The switching linkage of a main breaker folds at a knee. Two equal links, one on each side, hang the knee from a latched steel cradle. I need 10,000 a year.

Put the datum on the upper pivot, with X toward the knee when the contacts are shut. The upper pivot is a 3 mm pin that is fixed in the cradle; the cradle is 2 mm thick, and the pin stands out 2 mm on each side. The knee pin, also 3 mm and ground to m6, lies at X 18 and must turn with these links, since a 2 mm lower link swings on it between them. A 3 mm stop pin in the cradle, 7 mm along and 5.25 mm to one side, halts the link when shut.

Each link carries about 100 N in compression and swings 24°. The pivots are greased.

This is a flat strut between two pins, so I stamp it from 1.5 mm DC01 and zinc-plate it. The upper pivot's pin stands out only 2 mm, and 1.5 mm of steel leaves room for a working gap beside the cradle.

The two holes differ on purpose. At the upper pivot the hole is 3.1 mm, free to turn on the cradle's pin. At the knee it is reamed to 2.98 mm, so it grips the ground pin, and both links and pin move as one.

The stop pin sets the width. Its near side is 5.25 − 1.5 = 3.75 mm from the line of centres, so a link 7.5 mm wide meets it with its straight edge just as the knee comes up. Both ends are full rounds, which pass the neighbours at any angle.

The load is light for the section: 100/(3 x 1.5) = 22 MPa on the hole's wall, and 100/((7.5 − 3.1) x 1.5) = 15 MPa across it.

The part in build123d (millimetres):

```python
"""Upper link. The origin is on the knee, with X toward the upper pivot: the brief's datum turned end for end."""

from build123d import *

MECH_T = 1.5
MECH_HOLE = 3.1
MECH_SEAT = 2.98  # reamed; it grips a solid pivot pin, ISO 2338 m6
UPPER_LINK = 18
TOGGLE_LINK_W = 7.5
CUT = Mode.SUBTRACT


def discs(diameter, *centres):
    with BuildSketch() as shape:
        with Locations(*centres):
            Circle(diameter / 2)
    return shape.sketch


long = UPPER_LINK
thickness = MECH_T
knee_hole = MECH_SEAT

with BuildPart() as link:
    with BuildSketch():
        with Locations((long / 2, 0)):
            SlotCenterToCenter(long, TOGGLE_LINK_W)
        Circle(knee_hole / 2, mode=CUT)
        add(discs(MECH_HOLE, (long, 0)), mode=CUT)
    extrude(amount=thickness / 2, both=True)

result = link.part
```
